We need 200 decks a year for a small quadcopter. The deck lies on four arm roots and takes the thread of the eight M3 screws that clamp them from below, at about 1 kN each. From the craft's centre these stand at 15.25 across and 15.25 along, and at 22.2 across and 20.1 along, in every quarter; the inner four continue upward to carry circuit boards. Behind the centre the deck carries four posts on M3 screws from below, 12.25 each side at 30 and 69.5 back, and a video unit with M2 threads on a 20 mm square centred 48 back. Bare 25 V solder joints lie 3 mm above it, and every gram counts.

Live joints 3 mm away call for an insulating sheet, and mass for a thin one: 2 mm phenolic laminate, routed. A thread cut in 2 mm of laminate would strip, so the eight clamp positions get 4.2 mm holes for knurled steel nuts. Their 4.68 mm knurl cuts its own splines and is 1.5 long, so it stays inside the sheet. The nuts go in from above, and the screws' pull seats their flanges on the deck.

The post holes are 3.2 and the video unit's 2.2, for clearance. The video unit's 20 mm square is not repeated at the craft's centre. Nothing on this craft would use it there, and the arm roots lie solid beneath, so no screw could come up through it.

The outline is wide only over the arm roots. It narrows to 30.4 mm along the tail, which leaves 1.35 mm between the tail post holes and the edge, the deck's thinnest place. Four six-sided windows on the centre line take out more mass.

CAD program (build123d, mm):

```python
"""Upper plate."""

import math
from build123d import *

MOTOR_X, MOTOR_Y = 90, 67.5
STACK = 30.5 / 2  # board stack, M3 on a 30.5 square
SMALL_STACK = 20 / 2  # video unit, M2 on a 20 square
QUARTERS = [(-1, -1), (1, -1), (1, 1), (-1, 1)]
SIDES = (-1, 1)
ARM_ANGLE = math.atan2(MOTOR_Y - STACK, MOTOR_X - STACK)  # each arm points from its stack screw to its motor
ROOT_PITCH = 8.5  # between an arm's two screws
NUT_X, NUT_Y = STACK + ROOT_PITCH * math.cos(ARM_ANGLE), STACK + ROOT_PITCH * math.sin(ARM_ANGLE)
POST_X, POST_NEAR, POST_FAR = 12.25, 30, 69.5
M2_CLEAR, M3_CLEAR = 2.2, 3.2
PRESS_HOLE = 4.2
UPPER_T = 2
BODY_HALF = 15.2
PLATE_FLANK = [(BODY_HALF, 41, 24), (20.6, 31, 12), (29.5, 22, 3.5), (19, 6, 14), (19, -6, 14), (27.5, -17, 6)]
UPPER_HALF = [(6, 72, 6), (BODY_HALF, 75.5, 3.5), *PLATE_FLANK, (26.5, -28, 5), (17.5, -28, 2), (14.5, -22.5, 3)]
DECK_WINDOWS = [(0, 10, 7), (27, 7, 6), (48, 18, 10), (64.5, 9, 9)]  # y, length, width
WINDOW_R = 1.6
VIDEO_Y = 48


def rounded(corners):
    """A face through (x, y, radius) corners."""
    with BuildSketch(mode=Mode.PRIVATE) as sketch:
        with BuildLine():
            FilletPolyline(*[c[:2] for c in corners], radius=[c[2] for c in corners], close=True)
        make_face()
    face = sketch.faces()[0]
    return face if face.normal_at().Z > 0 else -face


def both_sides(half):
    return [*half, *[(-x, y, r) for x, y, r in reversed(half)]]


def window(y, length, width):
    """A six-sided lightening window on the centre line."""
    straight = length / 2 - width * 0.3
    return rounded([(0, y + length / 2, WINDOW_R), (-width / 2, y + straight, WINDOW_R), (-width / 2, y - straight, WINDOW_R),
                    (0, y - length / 2, WINDOW_R), (width / 2, y - straight, WINDOW_R), (width / 2, y + straight, WINDOW_R)])


def square(half, y=0):
    return [(sx * half, y + sy * half) for sx, sy in QUARTERS]


def posts(*ys):
    return [(side * POST_X, y) for y in ys for side in SIDES]


def outer_nuts():
    return [(sx * NUT_X, sy * NUT_Y) for sx, sy in QUARTERS]


with BuildPart() as part:
    extrude(rounded(both_sides(UPPER_HALF)), UPPER_T)
    extrude([window(*w) for w in DECK_WINDOWS], UPPER_T, mode=Mode.SUBTRACT)
    with Locations(*square(STACK), *outer_nuts()):
        Hole(PRESS_HOLE / 2)
    with Locations(*posts(POST_NEAR, POST_FAR)):
        Hole(M3_CLEAR / 2)
    with Locations(*square(SMALL_STACK, VIDEO_Y)):
        Hole(M2_CLEAR / 2)

result = part.part
```
